This block carries a rotary axis on a machine table, the axis level and 65 mm up. Count x from its chuck-side face toward the motor. In line it holds:
- shaft seal 42 x 7, from x 0
- two bearings, 42 outside and 9 wide, from x 10 and x 41; their outer rings thrust toward each other
- gear ring 54 x 6, from x 79.5, on six M3 screws, 48 circle
- adapter disc 56 x 6.4, from x 93.5, with an O-ring round its rim that seals in the bore
- motor face at x 100, four M4 on a 47.14 square

A 38 mm nut and a slimmer cup turn between x 50 and 79.5. The table takes M8 T-bolts in slots 30 apart, across the axis. Chuck screws with 13 mm heads on an 84 circle must come out rearward past the block. Load: 250 N sideways at x -97. It warms by 30 K. Keep it light; no casting patterns. 1,000 a year.

Without a pattern the block is milled from sawn 6061-T6, which also keeps it light. All bores are cut in one chucking so that bearings, gear and motor line up. A 22 mm long shoulder, bored 37.5, stands between the two bearings and takes both thrusts.

The bearing seats are bored 41.955 to 41.970, tighter than the usual N7. An N7 seat may measure 41.992 and a ring 41.989, which is 0.003 loose when cold, and aluminium outgrows steel by about 11 millionths per kelvin, so 30 K take another 42 x 0.000011 x 30 = 0.014. In the tighter seats the loosest pair grips by 41.989 - 41.970 = 0.019, which lasts 0.019 / (42 x 0.000011) = 41 K, past the 30 K asked. The tightest pair, with a ring of 42.000, grips by 0.045 and squeezes the ring a little, so the bearings' preload is set after pressing.

Screw heads on the 84 circle begin 42 - 6.5 = 35.5 from the axis. Top and sides therefore stop at 35, which still leaves 7 mm of wall round the 56 bore.

The feet are 108 across and 19 thick, with three open 9 mm slots a side at the table's pitch. The sole is relieved 2 mm over its middle 40, so the block rests on two outer strips.

The part in CadQuery (millimetres):

```python
"""Housing."""

import cadquery as cq

EDGE = 0.5
BREAK = 0.3  # cut edges that a hand meets
THREAD_PITCH = {3: 0.5, 4: 0.7, 5: 0.8, 6: 1, 8: 1.25}
LENGTH, WIDTH, HEIGHT, CENTRE, TOP_EDGE = 100, 70, 100, 65, 0.8
FOOT_W, FOOT_H = 108, 19
RELIEF_W, RELIEF_H = 40, 2  # in the sole
SLOT_W, SLOT_PITCH, SLOT_Y, SLOTS = 9, 30, 42.5, 3  # for M8 T-bolts
BEARING_D = 42
BEARING_W = 9
OUTER_RING_BORE = 37.5
FRONT_BEARING_X, SHOULDER_L = 10, 22
SHOULDER_X = FRONT_BEARING_X + BEARING_W
REAR_BEARING_X = SHOULDER_X + SHOULDER_L
NUT_X = REAR_BEARING_X + BEARING_W
CUP_X = 62.5
CUP_L = 23
RING_D = 54
RING_T = 6
RING_CIRCLE = 48
RING_SCREWS = 6
RING_TAP = 7
RING_X = CUP_X + CUP_L - RING_T
ADAPTER_X = 93.5
ADAPTER_SEAT = 56
MOTOR_HOLES = 47.14
MOTOR_TAP = 10
ON_SOLE = (False, True, False)


def drill_depth(size, depth):
    return depth + 3 * THREAD_PITCH[size]


def tapped(places, size, depth):
    """A blind thread over its core hole, down the -Z of each of the places."""
    thread = places.circle(size / 2).extrude(-depth)
    core = places.circle((size - THREAD_PITCH[size]) / 2).extrude(-drill_depth(size, depth))
    return thread.union(core)


def along(x):
    """A workplane on the axis, with Z toward the motor and X up."""
    return cq.Workplane(cq.Plane(origin=(x, 0, CENTRE), xDir=(0, 0, 1), normal=(1, 0, 0)))


SEAT_LIMITS = 41.955, 41.970  # N7 is too loose for the warm block
BEARING_SEAT = sum(SEAT_LIMITS) / 2  # drawn at the middle of its tolerance
HOUSING_BORES = [(BEARING_SEAT, 0, SHOULDER_X), (OUTER_RING_BORE, SHOULDER_X, REAR_BEARING_X), (BEARING_SEAT, REAR_BEARING_X, NUT_X),
                 (BEARING_D + 0.2, NUT_X, RING_X), (RING_D, RING_X, ADAPTER_X), (ADAPTER_SEAT, ADAPTER_X, LENGTH)]
SLOT_XS = [LENGTH / 2 + (k - (SLOTS - 1) / 2) * SLOT_PITCH for k in range(SLOTS)]

housing = (
    cq.Workplane("XY")
    .box(LENGTH, WIDTH, HEIGHT, centered=ON_SOLE)
    .edges("|X and >Z")
    .chamfer(TOP_EDGE)
    .union(cq.Workplane("XY").box(LENGTH, FOOT_W, FOOT_H, centered=ON_SOLE))
    .cut(cq.Workplane("XY").box(LENGTH, RELIEF_W, RELIEF_H, centered=ON_SOLE))
)
slots = (
    cq.Workplane("XY")
    .pushPoints([(x, side * FOOT_W / 2) for x in SLOT_XS for side in (1, -1)])
    .slot2D(FOOT_W - 2 * SLOT_Y + SLOT_W, SLOT_W, 90)
    .extrude(FOOT_H)
)
housing = housing.cut(slots)

# every outer edge but the long ones at the top; the slot walls run smoothly into their round ends at SLOT_Y
housing = (
    housing.edges("(not |X) or <Z or <Y or >Y")
    .filter(lambda edge: abs(abs(edge.Center().y) - SLOT_Y) > 0.01)
    .chamfer(BREAK)
)

for d, start, end in HOUSING_BORES:
    housing = housing.cut(along(start).circle(d / 2).extrude(end - start))
housing = housing.faces("<X or >X").edges("%CIRCLE").chamfer(EDGE)  # lead-ins for the seals

housing = housing.cut(tapped(along(RING_X).polarArray(RING_CIRCLE / 2, 0, 360, RING_SCREWS), 3, RING_TAP))
housing = housing.cut(tapped(along(LENGTH).rarray(MOTOR_HOLES, MOTOR_HOLES, 2, 2), 4, MOTOR_TAP))

result = housing
```
